This shaft carries the cranked roller of a fruit crusher. All positions are from the roller's middle. Bearings with 20.25 mm bores run from 162 to 180 mm on both sides, with 0.5 mm thrust washers of 20 mm bore against their inner faces. The roller has a 22.3 mm hexagon bore out to 150 mm each way, then a 26 mm round bore to 160 mm that needs sealing against wash water. On the crank side a gear with a 20 mm bore sits from 183 to 222 mm, with a 6 mm cross hole at 214 mm. The hole must line up with two opposite corners of the hexagon, because it times this roller's ridges to the other roller's hollows. The crank has a 19 mm long M16 x 1.5 right-hand nut and must seat at 277 mm; crushing turns it clockwise seen from that end. With the rollers jammed, a hand puts 200 N on the grip, 280 mm off-axis and 366 mm out, and 5 kN spreads the rollers. 2,000 a year.

A hexagon bore calls for hexagon bar: 22 mm bright C45, left as it is for 152 mm each way, drives the roller without a key. The rest is turned, and the shaft is blackened.

Journals are 19.95 mm. Collars of 21.9 mm end at 161.1 mm and leave 0.4 mm of end play at each washer. Between hexagon and collar, a groove 21 mm in diameter and 4 mm wide holds a 3 mm O-ring, squeezed 0.5 mm in the 26 mm bore.

A jam's 5 kN, spread along the roller, bends the hexagon with 5,000 x (342 / 4 - 300 / 8) = 240 N·m, or 216 MPa. The hand's 56 N·m tightens the nut to about 56,000 / (0.18 x 16) = 19 kN. The thread relief, 13.7 mm, then carries 132 MPa of tension, so its corners are rounded to 0.8 mm. The shoulder is only 1 mm wide and will bed in.

The part in FreeCAD (millimetres):

```python
"""Drive shaft."""

import math

import FreeCAD as App
import Part
from FreeCAD import Vector

RAIL_GAP = 300
PIN_D = 6
PIN_X = 214
WELL_L = 12
JOURNAL = 19.95
END_PLAY = 0.4
THRUST_WASHER = 28, 20.06, 0.5  # DIN 988, between collar and bearing
HEX, HEX_HALF = 22, 152  # the hexagon drives the roller
COLLAR_D, COLLAR_X = 21.9, RAIL_GAP / 2 + WELL_L - THRUST_WASHER[2] - END_PLAY
GROOVE_D = 21
GROOVE_W = 4
TAIL_X = 190
NECK_D, NECK_X, SHOULDER_X, DRIVE_X = 18, 226, 277, 300
THREAD_D = 16
RELIEF_D, RELIEF_W, RELIEF_R = 13.7, 2.8, 0.8  # DIN 76-B
END_CHAMFER = 1


def plain_end(end):
    """(radius, z) from the end face to the journal."""
    return [(JOURNAL / 2 - END_CHAMFER, end), (JOURNAL / 2, end - END_CHAMFER)]


def crank_end():
    thread, relief, neck = THREAD_D / 2, RELIEF_D / 2, NECK_D / 2
    return [(relief, DRIVE_X), (thread, DRIVE_X - thread + relief), (thread, SHOULDER_X + RELIEF_W),
            (relief, SHOULDER_X + RELIEF_W), (relief, SHOULDER_X), (neck, SHOULDER_X),
            (neck, NECK_X + 2), (JOURNAL / 2, NECK_X)]


gear_end = crank_end()

collar = [(JOURNAL / 2, COLLAR_X), (COLLAR_D / 2, COLLAR_X), (COLLAR_D / 2, HEX_HALF + GROOVE_W),
          (GROOVE_D / 2, HEX_HALF + GROOVE_W), (GROOVE_D / 2, HEX_HALF)]
profile = gear_end + collar + [(r, -z) for r, z in reversed(plain_end(TAIL_X) + collar)]

outline = [(0, profile[0][1]), *profile, (0, -TAIL_X), (0, profile[0][1])]
bar = Part.Face(Part.makePolygon([Vector(r, 0, z) for r, z in outline]))
bar = bar.revolve(Vector(0, 0, 0), Vector(0, 0, 1), 360)

# the smallest circles are the thread relief's two corners and the rim of the drive end
relief_corners = [
    e for e in bar.Edges
    if isinstance(e.Curve, Part.Circle)
    and abs(e.Curve.Radius - RELIEF_D / 2) < 1e-4
    and e.Curve.Center.z < DRIVE_X - 1e-4
]
bar = bar.makeFillet(RELIEF_R, relief_corners)

hex_r = HEX / 2 / math.cos(math.pi / 6)
corners = [
    Vector(hex_r * math.cos(i * math.pi / 3), hex_r * math.sin(i * math.pi / 3), -HEX_HALF)
    for i in range(6)
]
hexagon = Part.Face(Part.makePolygon(corners + corners[:1])).extrude(Vector(0, 0, 2 * HEX_HALF))
pin_hole = Part.makeCylinder(PIN_D / 2, 2 * JOURNAL, Vector(-JOURNAL, 0, PIN_X), Vector(1, 0, 0))

result = bar.fuse(hexagon).cut(pin_hole)
Part.show(result)
```
